- Innermost rib of a detachable drone wing; one design fits left and right, 120 a year.
- Datum, mm: y aft, z up from the chord line, in the rib's plane.
- A 22 carbon spar is bonded through it at (16, 5.5), and slides on a 20 tube from the body. A fixed 14 tube from the body enters at (92, 4.8) and stops the wing from pitching; its position along y may be half a millimetre out.
- The pitching moment is up to 27 N m, either way.
- A bar from the body, 14 wide and 5 thick, enters at y −21, z 3 to 8. An M5 screw from above must draw up the bar and lock the wing.
- A connector body, 31 × 11 with round ends, passes at (58, 6).
- The skins slide over the rib. The section is 12% thick on a 279 chord starting at y −111, with a camber of 2.5% at 40% of the chord, and the skins are 0.9 thick.

The two tubes are 76 mm apart, so 27 N m puts 27 / 0.076 = 355 N on the rear one. Plywood would wear there and loosen, so I mill the rib from 6061-T6.

- Most of it is 7 mm thick, pocketed to a 1.5 mm web and 1.5 mm flanges. The weakest place is the 1.7 mm lip under the rear tube: as a fixed beam, 355 N × 14 mm / 8 on 3.3 mm³ gives 190 MPa. The alloy yields at about 276 MPa.
- A hub 20 mm long gives the spar bond its area.
- The rear tube's slot has 0.1 mm of play in height, which holds the pitch angle, and 1.1 mm along the chord, so the two tubes never fight.
- Round the lock screw the rib is 12 mm thick, with a flat for the washer. The bar's slot has its roof at z 8, level with the bar's top, so the screw clamps metal on metal.
- The rib ends just behind the rear slot; nothing loads it further aft.

The model, in CadQuery:

```python
"""Root rib. The model's x is the brief's y (aft) and its y the brief's z (up); its z runs along the span from the middle of the rib's thickness."""

import math
import cadquery as cq

WING_SKIN = 0.9
BOND = 0.15  # glue line; also the gap under the skins, which slide
M5_CLEAR = 5.5
M5_WASHER = (10, 1, 5.3)  # ISO 7089: outside, thickness, bore
MILL_RADIUS, LEAD_IN = 3.1, 0.5  # inside corners and chamfers of milled pieces
ROOT_X = 106
TIP_X = 1124
TRAILING_Y, ROOT_CHORD, TIP_CHORD = 168, 280, 190
WING_THICK, WING_CAMBER, EDGE = 0.12, 0.025, 0.7  # shares of the chord; half the trailing edge
ROOT_GAP = 0.3
MAIN_SPAR = (16, 5.5)
REAR_JOINER = (14, 10, 256)
TORQUE_TUBE, HUB = (26, 22.2, 263), (25.2, 20)  # a tube over the spar, just outboard of this rib's hub and with the same bore: outside, bore, length; the hub: diameter, length
REAR_JOINER_AT, REAR_PLAY, REAR_FLOAT = (92, 4.8), 0.1, 1  # in a slot of the root rib: play in height, and along the chord
RIB_WIDTH, RIB_BOSS, RIB_WEB, RIB_WALL = 7, 12, 1.5, 1.5  # the milled ribs' I-section, wider at the screws
ROOT_BAYS = [(-9, 3, RIB_WALL), (29, 40.5, RIB_WALL), (75.5, 83, RIB_WALL)]  # pockets: from, to, flange
RIB_END = 0.88  # share of the chord at which the section is cut square; this rib is then trimmed shorter
PLUG_AT = (58, 6)
PLUG = (31, 11)
LOCK_AT = (ROOT_X + ROOT_GAP + HUB[1] / 2, -21)
TIE, TIE_Z, TIE_SLOT = (14, 5), 3, (20.4, 6.4)  # width, thickness; the lock screw draws it against the roof of its slot


def foil_point(foil, t, inset=0):
    """y and z on a NACA four-digit section; t runs from -1 under the trailing edge, by 0 at the nose, to 1."""
    lead, chord, thick, camber, edge = foil

    def point(t):
        u = t * t
        half = 5 * thick * (0.2969 * abs(t) - 0.126 * u - 0.3516 * u ** 2 + 0.2843 * u ** 3 - 0.1036 * u ** 4) + edge * u
        mean = camber * chord * (1 - ((u - 0.4) / (0.4 if u < 0.4 else 0.6)) ** 2)
        return complex(lead + chord * u, mean + (half if t > 0 else -half))

    along = point(t + 1e-6) - point(t - 1e-6)
    p = point(t) - 1j * inset * along / abs(along)
    return p.real, p.imag


def foil_z(foil, y, side, inset=0):
    lead, chord = foil[:2]
    return foil_point(foil, side * math.sqrt((y - lead) / chord), inset)[1]


def foil_wire(foil, inset=0, end=1):
    """The section, its chord along x, cut square at this share of its chord."""
    points = [foil_point(foil, math.sqrt(end) * k / 12, inset) for k in range(-12, 13)]
    return cq.Workplane("XY").spline(points, parameters=list(range(len(points)))).close()


def wing_foil(x):
    chord = ROOT_CHORD + (TIP_CHORD - ROOT_CHORD) * (x - ROOT_X) / (TIP_X - ROOT_X)
    return TRAILING_Y - chord, chord, WING_THICK * chord, WING_CAMBER, EDGE


RIB_INSET = WING_SKIN + BOND


def web_top(x, y):
    return foil_z(wing_foil(x), y, 1, RIB_INSET)


def washer_seat(x, y):
    """Height over the chord of the flat on a milled rib that takes a screw's washer."""
    return math.floor(2 * min(web_top(x + RIB_BOSS / 2, y + way * M5_WASHER[0] / 2) for way in (1, -1))) / 2


def notch(y0, y1, z, side):
    """A milled step in a rib's upper (1) or lower (-1) edge, down or up to z."""
    return (
        cq.Workplane("XY", origin=((y0 + y1) / 2, z + side * 20, 0))
        .box(y1 - y0, 40, 2 * HUB[1])
        .edges("|Z")
        .fillet(MILL_RADIUS)
    )


def seat_cut(y, length, z, side):
    """A notch whose floor takes a face of this length."""
    return notch(y - length / 2 - BOND - MILL_RADIUS, y + length / 2 + BOND + MILL_RADIUS, z, side)


def stretch(y0, y1, width):
    """A block that holds the part of a rib between these places along the chord."""
    return cq.Workplane("XY", origin=((y0 + y1) / 2, 0, 0)).box(y1 - y0, 80, width)


def rib_pockets(x, bays):
    """Pockets between a rib's flanges, on both sides of its web."""
    pockets = []
    for y0, y1, flange in bays:
        corners = [(y, foil_z(wing_foil(x), y, side, RIB_INSET + flange)) for y, side in ((y0, -1), (y1, -1), (y1, 1), (y0, 1))]
        for side in (1, -1):
            pockets.append(
                cq.Workplane("XY", origin=(0, 0, side * RIB_WEB / 2))
                .polyline(corners)
                .close()
                .extrude(side * HUB[1])
                .edges("|Z")
                .fillet(MILL_RADIUS)
            )
    return pockets


def slot_bore(at, length, height):
    return cq.Workplane("XY", origin=(*at, 0)).slot2D(length, height).extrude(HUB[1], both=True)


def bored(piece, bore):
    """The piece with this bore right through it, chamfered at both mouths."""
    box = bore.val().BoundingBox()
    around = cq.selectors.BoxSelector(
        (box.xmin - 0.1, box.ymin - 0.1, box.zmin),
        (box.xmax + 0.1, box.ymax + 0.1, box.zmax),
        boundingbox=True,
    )
    return piece.cut(bore).edges(around).edges("not |Z").chamfer(LEAD_IN)


x, lock = LOCK_AT[0] + RIB_BOSS / 2, LOCK_AT[1]
reach, tie_z = TIE_SLOT[0] / 2 + RIB_WALL, TIE_Z + TIE[1] - TIE_SLOT[1] / 2
slot = REAR_JOINER[0] + REAR_PLAY + REAR_FLOAT, REAR_JOINER[0] + REAR_PLAY
cuts = [
    seat_cut(lock, M5_WASHER[0], washer_seat(*LOCK_AT), 1),
    notch(lock - 2 * reach, lock - M5_WASHER[0] / 2, TIE_Z + TIE[1] + RIB_WALL, 1),
    notch(lock - 2 * reach, lock + reach - RIB_WALL, tie_z - TIE_SLOT[1] / 2 - RIB_WALL, -1),
]

lands = stretch(lock - reach, REAR_JOINER_AT[0] + slot[0] / 2 + 2 * RIB_WALL, RIB_WIDTH).union(
    stretch(lock - reach, lock + reach, RIB_BOSS)
)
rib = foil_wire(wing_foil(x), RIB_INSET, RIB_END).extrude(RIB_BOSS, both=True).intersect(lands)
for cut in cuts:
    rib = rib.cut(cut)

hub = cq.Workplane("XY", origin=(*MAIN_SPAR, 0)).circle(HUB[0] / 2).extrude(HUB[1] / 2, both=True)
rib = rib.union(hub)
for pocket in rib_pockets(x, ROOT_BAYS):
    rib = rib.cut(pocket)

hub_bore = cq.Workplane("XY", origin=(*MAIN_SPAR, 0)).circle(TORQUE_TUBE[1] / 2).extrude(HUB[1], both=True)
rib = bored(rib, hub_bore)
rib = bored(rib, slot_bore((lock, tie_z), *TIE_SLOT))
rib = bored(rib, slot_bore(REAR_JOINER_AT, *slot))
rib = bored(rib, slot_bore(PLUG_AT, PLUG[0] + 2 * BOND, PLUG[1] + 2 * BOND))

screw_hole = cq.Workplane("XZ", origin=(lock, TIE_Z, 0)).circle(M5_CLEAR / 2).extrude(-30)

result = rib.cut(screw_hole)
```
